- Backbone of a router's vertical axis, 500 a year. Datum: its lower end's middle, and the carriage's front face behind it.
- Carriage: M5 clearance holes (5.5) at x ±10, heights 13 and 95; a 5.1 hole at height 54 for a 5 mm pivot. The unit must turn slightly about it to square the cutter. The carriage's face ends at height 104.
- Horizontal plates close both ends, 196 apart, each with M4 screws at x ±19, 5 ahead of the carriage.
- A moving block passes 12.5 ahead of the carriage.
- A 15 wide drive belt crosses at heights 180.5 to 186.5, on the centre line.
- A limit switch needs two M2 screws at height 178.6, x -20 ±4.75. The slide's upper stop is an M5 screw at x 17, height 175.25.
- Load: 50 N at a cutter 85 below the datum.

The end plates screw into this part's edges, and that sets its thickness. I use 10 mm 6061-T6: an M4 thread in the edge keeps 3 mm of metal on each side, and the passing block still clears by 2.5 mm. It is milled from sawn bar, 60 wide and 196 long.

A forward pull at the cutter levers the plate about the top of the carriage's face. The two lower screws then share 50 x 189 / 91 = 104 N, which is little for M5.

The pivot is a dowel pressed into a 4.98 mm hole. The M5 threads are 42 mm from it, and the carriage's holes give each screw 0.25 mm of play, so the unit can turn about 0.3° each way.

A notch in the top edge, 20 wide and 17 deep, lets the belt through with at least 1 mm all round. The switch's M2 threads are blind; the stop's M5 thread goes through.

The part in CadQuery (millimetres):

```python
"""Z back plate. Ties the rods' two plates to the carriage; the Z belt passes through its notch.

Heights run along y, and the brief's datum lies at y = 125; z = 0 is the face on the carriage, and z points ahead."""

import cadquery as cq

PITCH = {2: 0.4, 3: 0.5, 4: 0.7, 5: 0.8, 6: 1.0}
CORE = {2: 1.6, 3: 2.5, 4: 3.3, 5: 4.2, 6: 5.0}
LEAD_IN = 0.5
BEAM_Z = 179
Z_LOW = 125
ROD_L = 196
Z_HIGH = Z_LOW + ROD_L
BACK_W, BACK_T = 60, 10
BACK_SCREWS = [(s * 10, z) for s in (-1, 1) for z in (138, 220)]  # below and above the beam, where a driver reaches them from behind
BACK_END_X = 19
BACK_NOTCH = (20, 17)
PIVOT = (0, BEAM_Z)
DOWEL_SEAT = 4.98
BLOCK_Z = 213
BLOCK_H = 79
Z_UP = 4
Z_STOP = (17, BLOCK_Z + BLOCK_H + Z_UP + 4.25)
SWITCH_PRESSED = 10.6
SWITCH_HOLES = [(-4.75, 3), (4.75, 3)]
Z_SWITCH_X = -20


def drill_depth(size, depth):
    return depth + 3 * PITCH[size]


def tapped(spots, size, depth):
    """Blind threads, drilled three pitches deeper."""
    return spots.cboreHole(CORE[size], size, depth, drill_depth(size, depth))


BACK_ENDS = [(s * BACK_END_X, 0) for s in (-1, 1)]
Z_SWITCH_Z = BLOCK_Z + BLOCK_H + Z_UP + SWITCH_PRESSED
Z_SWITCH_HOLES = [(Z_SWITCH_X + a, Z_SWITCH_Z - b) for a, b in SWITCH_HOLES]
BACK_THREAD = 10
SWITCH_THREAD = 5
NOTCH_R = 4

notch = (
    cq.Workplane("XY", origin=(0, Z_HIGH, 0))
    .box(BACK_NOTCH[0], 2 * BACK_NOTCH[1], BACK_T, centered=(True, True, False))
    .edges("|Z")
    .fillet(NOTCH_R)
)

plate = (
    cq.Workplane("XY", origin=(0, Z_LOW + ROD_L / 2, 0))
    .box(BACK_W, ROD_L, BACK_T, centered=(True, True, False))
    .cut(notch)
)
plate = (
    plate.faces(">Z")
    .workplane(origin=(0, 0, 0))
    .pushPoints([*BACK_SCREWS, Z_STOP])
    .hole(5)
)
plate = (
    plate.faces("<Z")
    .workplane(origin=(*PIVOT, 0))
    .cskHole(DOWEL_SEAT, DOWEL_SEAT + 2 * LEAD_IN, 90)
)
plate = tapped(
    plate.faces(">Z").workplane(origin=(0, 0, 0)).pushPoints(Z_SWITCH_HOLES),
    2,
    SWITCH_THREAD,
)
for end in ("<Y", ">Y"):
    plate = tapped(
        plate.faces(end).workplane(origin=(0, 0, BACK_T / 2)).pushPoints(BACK_ENDS),
        4,
        BACK_THREAD,
    )

result = plate
```
